The control head of a lift arm is a box of 1.9 mm sheet, 94.2 mm deep and 96.2 mm wide inside, with two 16 mm lips at the front that leave a 68 mm gap. Its bottom carries the tool and a 40 kg drum, about 420 N together.

Positions are (forward, left) from the tool's axis; the box's inside runs from 45.1 mm behind it to 49.1 mm in front. The tool hangs on four shoulder screws with M5 threads, on a 38 mm circle at 45°. A 12 mm guide pin on the tool slides up through the bottom at the axis. A valve with an M10 × 1 neck, 5.8 mm long, sits inside at (0, −18); its plunger reaches 9.35 mm below its seat and must stand 2.5 to 3.5 mm proud underneath. Grommets for a 6 mm and a 10 mm tube need 10 and 14 mm holes, clear of the tool's 50 mm flange. 60 a year.

The valve settles the thickness. Its plunger must stand about 3 mm proud, so the plate has to be between 5.85 and 6.85 mm; standard 6.35 mm plate gives exactly 3 mm and covers the whole neck. Past its 2.4 mm undercut, each M5 screw still gets nearly five turns for its 105 N.

As a simple beam over 94 mm, 420 N makes 9.9 N m. Across the pin and valve holes about 74 mm of width remains, or 500 mm³, so the stress is 20 MPa.

The outline is laser cut from S235, 0.1 mm under the box's inside size, and welded in. A 67 mm tongue fills the gap between the front lips and closes the corner. The pin's hole is 12.1 mm, a sliding fit, and is drilled after welding so that heat cannot move it. The tube holes lie at (32, −28) and (12, 35), outside the tool's flange.

CAD program (FreeCAD, mm):

```python
"""Head floor."""

import math
import FreeCAD as App
import Part
from FreeCAD import Vector

GAUGE_14 = 1.9
PLATE_6 = 6.35


def around(r, count, start=0.0):
    return [(r * math.cos(a), r * math.sin(a)) for a in (math.radians(start + 360 * k / count) for k in range(count))]


HEAD_BACK, HEAD_FRONT, HEAD_W, HEAD_LIP, HEAD_BEND = -47, 51, 100, 16, 2
HEAD_IN = HEAD_W / 2 - GAUGE_14
HEAD_PLATE = PLATE_6
FLOOR_HOLES = {"vacuum": (32, -28, 10), "thumb": (12, 35, 14)}
SHOULDER_SCREW = (6, 10, 5, 9.5)
SET_DOWN_NECK = (10, 1)
STEM_SCREWS = around(19, 4, 45)
STEM_PIN = (12, 100)
SET_DOWN_SPOT = (0, -18)
STEM_PIN_GUIDE = STEM_PIN[0] + 0.1
holes = [(0, 0, STEM_PIN_GUIDE), (*SET_DOWN_SPOT, SET_DOWN_NECK[0]), *((*p, SHOULDER_SCREW[2]) for p in STEM_SCREWS), *FLOOR_HOLES.values()]

length = HEAD_FRONT - HEAD_BACK - 2 * GAUGE_14 - 0.1
width = 2 * HEAD_IN - 0.1
plate = Part.makeBox(length, width, HEAD_PLATE, Vector((HEAD_BACK + HEAD_FRONT - length) / 2, -width / 2, 0))
plate = plate.makeFillet(HEAD_BEND + 0.5, [e for e in plate.Edges if e.BoundBox.ZLength > HEAD_PLATE / 2])

# the tongue between the cover's lips
tongue_w = HEAD_W - 2 * HEAD_LIP - 1
tongue = Part.makeBox(HEAD_LIP, tongue_w, HEAD_PLATE, Vector(HEAD_FRONT - 0.2 - HEAD_LIP, -tongue_w / 2, 0))
plate = plate.fuse(tongue).removeSplitter()

for x, y, d in holes:
    plate = plate.cut(Part.makeCylinder(d / 2, HEAD_PLATE + 2, Vector(x, y, -1)))

result = plate
Part.show(result)
```
